Design the wheel that turns each digit of a powered child's hand, and slips on its clutch when overloaded. It meshes with a hardened right-hand single-start worm, 8.3 mm away: module 0.5, 20 degree pressure angle, 5.8 mm pitch diameter, 6.6 mm outside, thread 0.55 mm thick at the pitch diameter. The worm runs at 176 rpm and the digit should move at about 50 degrees/s. Measured from the wheel's middle plane, two hardened cones enter its bore from both sides, 7.6 mm across at their outer faces at 2.05 mm, tapering 1 in 4; disc springs 8 mm across press on one of them with up to 420 N, and wear may let each cone sink 0.25 mm. The slot round it is 6 mm wide with 1.5 mm corners; its end lies 5.9 mm from the axis, and 6.6 mm within 2.35 mm of the middle. The clutch slips at up to 2.5 N m, in grease. Volume: 600 a year.

Speed sets the teeth: 176 / 21 = 8.4 rpm, or 50 degrees/s, so there are 21, on a pitch radius of 5.27 mm. At 2.5 N m they carry 474 N. The worm's thread is thin, so the bronze teeth can be thick, about 1.17 mm at the root. With the whole load on one tip, 474 / (4.2 x 1.57 x 0.199) = 361 MPa, which calls for hard-drawn phosphor bronze.

The wheel is 5 mm wide, which leaves 0.5 mm on each side in its slot. It moves 0.25 mm to one side as the cones sink. Its edges are bevelled 0.9 mm to clear the slot's corners, which they would meet after about 0.35 mm. The bore is two cones meeting in the middle, with 1.1 to 1.4 mm of rim between them and the teeth. A recess of 8.2 mm in each face clears the springs, and its floor at 1.8 mm leaves the cones their 0.25 mm to sink.

The blank is turned, with a throat, and then hobbed twice. The second hob is the worm's twin and hollows the flanks, so that they touch along a line.

The part in FreeCAD (millimetres):

```python
"""Worm wheel. Bronze, from hard-drawn bar. Its flanks are hollow, so that each meets the worm along a line; its bore is the clutch's two cones."""

import math
import FreeCAD as App
import Part
from FreeCAD import Vector

MODULE, TEETH, PRESSURE, BACKLASH = 0.5, 21, 20, 0.06  # the backlash comes off the wheel's teeth, and takes up 0.08 of error in the centre distance
WORM_Y = 8.3
WORM_D = 5.8
WORM_ADDENDUM, WHEEL_ADDENDUM, TIP_ROOM, THREAD_T = 0.4, 0.45, 0.1, 0.55  # from the worm's pitch diameter; room under each tip; the thread's thickness on that diameter
FLANK_SLOPE = math.tan(math.radians(PRESSURE))
HELIX = math.degrees(math.asin(MODULE / WORM_D))  # under 5 degrees: it locks itself
LEAD = math.pi * MODULE / math.cos(math.radians(HELIX))
WORM_OD = WORM_D + 2 * WORM_ADDENDUM
WHEEL_PITCH, HOB_R = TEETH * LEAD / (2 * math.pi), WORM_OD / 2 + TIP_ROOM
WHEEL_ROOT, WHEEL_TIP = WORM_Y - HOB_R, WORM_Y - WORM_D / 2 + WHEEL_ADDENDUM
WHEEL_W, WHEEL_R, WHEEL_EDGE, THROAT_R = 5, 5.95, 0.9, 2.5  # its edges are bevelled to clear the corners of its slot
HOLLOW_W = 2.7
GAP_FLOOR = 0.2
CONE_D = 7.6
CONE_X = 2.05
CONE_TAPER = 4
CLUTCH_DISC, CLUTCH_ADJUST = (8, 4.2, 0.4, 0.6), 0.5  # outside, inside, thickness, height; how far the two cones may close up, half of it each
SPRING_ROOM, SPRING_FLOOR = CLUTCH_DISC[0] + 0.2, CONE_X - CLUTCH_ADJUST / 2  # a recess in each face of the wheel: its diameter, and its floor from the middle

ORIGIN, X, Z = Vector(0, 0, 0), Vector(1, 0, 0), Vector(0, 0, 1)


def turned(*profile):
    """Revolves (radius, z) points about z."""
    points = [Vector(r, 0, z) for r, z in profile]
    return Part.Face(Part.makePolygon(points + points[:1])).revolve(ORIGIN, Z, 360)


def spline(points):
    curve = Part.BSplineCurve()
    curve.interpolate(Points=points, Parameters=[float(k) for k in range(len(points))])
    return curve.toShape()


def cone_radius(z):
    """Of the clutch's cones, at z from the middle of the wheel."""
    return (CONE_D - (CONE_X - z) / CONE_TAPER) / 2


def wheel_gap(z):
    """A gap between two teeth, at z from the middle of the wheel: what the worm's thread sweeps there as the two roll."""
    slope, rise = FLANK_SLOPE, LEAD / (2 * math.pi)

    def flank(out, side):
        near = WORM_Y - out
        radius = math.hypot(near, z)
        along = side * ((THREAD_T + BACKLASH) / 2 - (radius - WORM_D / 2) * slope) + rise * math.atan2(z, near)
        touch = (WHEEL_PITCH - out) / (side * slope * near / radius + rise * z / radius ** 2)
        return App.Rotation(Z, math.degrees((along - touch) / WHEEL_PITCH)).multVec(Vector(out, touch, z))

    deepest = WORM_Y - math.sqrt(HOB_R ** 2 - z ** 2)
    left, right = ([flank(deepest + (WHEEL_R - deepest) * k / 4, side) for k in range(5)] for side in (-1, 1))
    floor = Part.makePolygon([left[0], *(Vector(WHEEL_ROOT, side * GAP_FLOOR / 2 + rise * z / HOB_R, z) for side in (-1, 1)), right[0]])
    return Part.Wire([spline(left[::-1]), *floor.Edges, spline(right), Part.LineSegment(right[-1], left[-1]).toShape()])


# The gaps are roughed by a hob that feeds across, so their floors are straight
rim, beyond = WHEEL_W / 2, (WHEEL_W - HOLLOW_W) / 2 + 0.1
twist = math.degrees(beyond * math.tan(math.radians(HELIX)) / WHEEL_PITCH)
hollow = [wheel_gap(k * HOLLOW_W / 4) for k in range(-2, 3)]
ends = [
    Part.makeLoft([end, end.rotated(ORIGIN, Z, side * twist).translated(Vector(0, 0, side * beyond))], True, True)
    for end, side in ((hollow[0], -1), (hollow[-1], 1))
]
gap = Part.makeLoft(hollow, True).fuse(ends)
half = [(cone_radius(SPRING_FLOOR), SPRING_FLOOR), (SPRING_ROOM / 2, SPRING_FLOOR), (SPRING_ROOM / 2, rim), (WHEEL_R - WHEEL_EDGE, rim), (WHEEL_R, rim - WHEEL_EDGE)]

# Each half is turned by 2 degrees, so that its seam falls in a slanting gap and splits no tooth
upper = turned((cone_radius(0), 0), *half, (WHEEL_R, 0)).rotated(ORIGIN, Z, 2)
wheel = upper.fuse(upper.rotated(ORIGIN, X, 180))
wheel = wheel.cut(Part.makeTorus(WHEEL_TIP + THROAT_R, THROAT_R))
wheel = wheel.cut([gap.rotated(ORIGIN, Z, k * 360 / TEETH) for k in range(TEETH)])

result = wheel.rotated(ORIGIN, Z, 180 / TEETH)
Part.show(result)
```
